- An aircraft of 5.5 kg lands on two runners, each held by two sprung legs. This part ties one leg to its runner and is what touches the ground.
- Datum: the runner's axis, level and pointing fore and aft.
- Runner: carbon tube, 6 mm outside, passing right through.
- Leg: glass-fibre rod, 7 mm, square to the runner and rising inboard at 24°. Its lower end stops 5 mm from the datum.
- Worst landing: 131 N upward from the ground. The leg spreads as it bends, so the part slides sideways over grit and paving.
- Outdoors, 0 to 40 °C.
- Four per aircraft, 800 a year.

A tee with two glued seats does the job, in a material that slides and wears slowly: PA12, printed. It is built along the runner's axis, so the runner's eye comes out round and the leg's bending runs along the layers, not across them.

The runner's barrel is 12 mm across and 18 long with a 6.2 bore, which leaves 2.9 of nylon to wear before the tube shows. Its ends are rounded by 1.5 so that they don't dig in.

The neck is 11.5 across, with a 7.2 bore that grips 17 mm of the leg. The leg's share of 131 N across its axis is 120 N. It acts 13.5 from the seat's middle, so the peak pressure is about 120/(7 x 17) + 6 x 1,620/(7 x 17²) = 6 MPa, low for nylon.

The leg's bore stops 5 mm from the runner's axis, so a 1.9 floor separates it from the runner. Each mouth has a 0.6 lead-in that helps the rod and its glue in.

CAD program (CadQuery, mm):

```python
"""Skid foot. A tee that ties a leg to its runner, and slides on the ground as the leg spreads; the runner lies along x"""

import math
import cadquery as cq

FORE = (1, 0, 0)
LEAD_IN = 0.6
LEG_D = 7
LEG_DROP = 24
LEG_END = 5
SKID_D = 6
SKID_PLAY = 0.2
FOOT_D, FOOT_L, FOOT_NECK_D, FOOT_NECK_L = 12, 18, 11.5, 22


def sin(degrees):
    return math.sin(math.radians(degrees))


def cos(degrees):
    return math.cos(math.radians(degrees))


up_leg = cq.Vector(0, -cos(LEG_DROP), sin(LEG_DROP))
neck_end = cq.selectors.DirectionMinMaxSelector(up_leg)
bore_edge = cq.selectors.RadiusNthSelector(0)

neck = (
    cq.Workplane(cq.Plane(origin=(0, 0, 0), xDir=FORE, normal=up_leg))
    .circle(FOOT_NECK_D / 2)
    .extrude(FOOT_NECK_L)
)

foot = (
    cq.Workplane("YZ")
    .circle(FOOT_D / 2)
    .extrude(FOOT_L / 2, both=True)
    .edges("%CIRCLE")
    .fillet(1.5)
    .union(neck)
)

# a glued seat for the leg, with a lead-in at its mouth
foot = (
    foot.faces(neck_end)
    .workplane(origin=(0, 0, 0))
    .hole(LEG_D + SKID_PLAY, FOOT_NECK_L - LEG_END)
)
foot = foot.faces(neck_end).edges(bore_edge).chamfer(LEAD_IN)

# the runner's bore, with a lead-in at the barrel's front and rear ends
foot = foot.faces(">X").workplane(origin=(0, 0, 0)).hole(SKID_D + SKID_PLAY)
foot = foot.faces("<X or >X").edges(bore_edge).chamfer(LEAD_IN)

result = foot
```
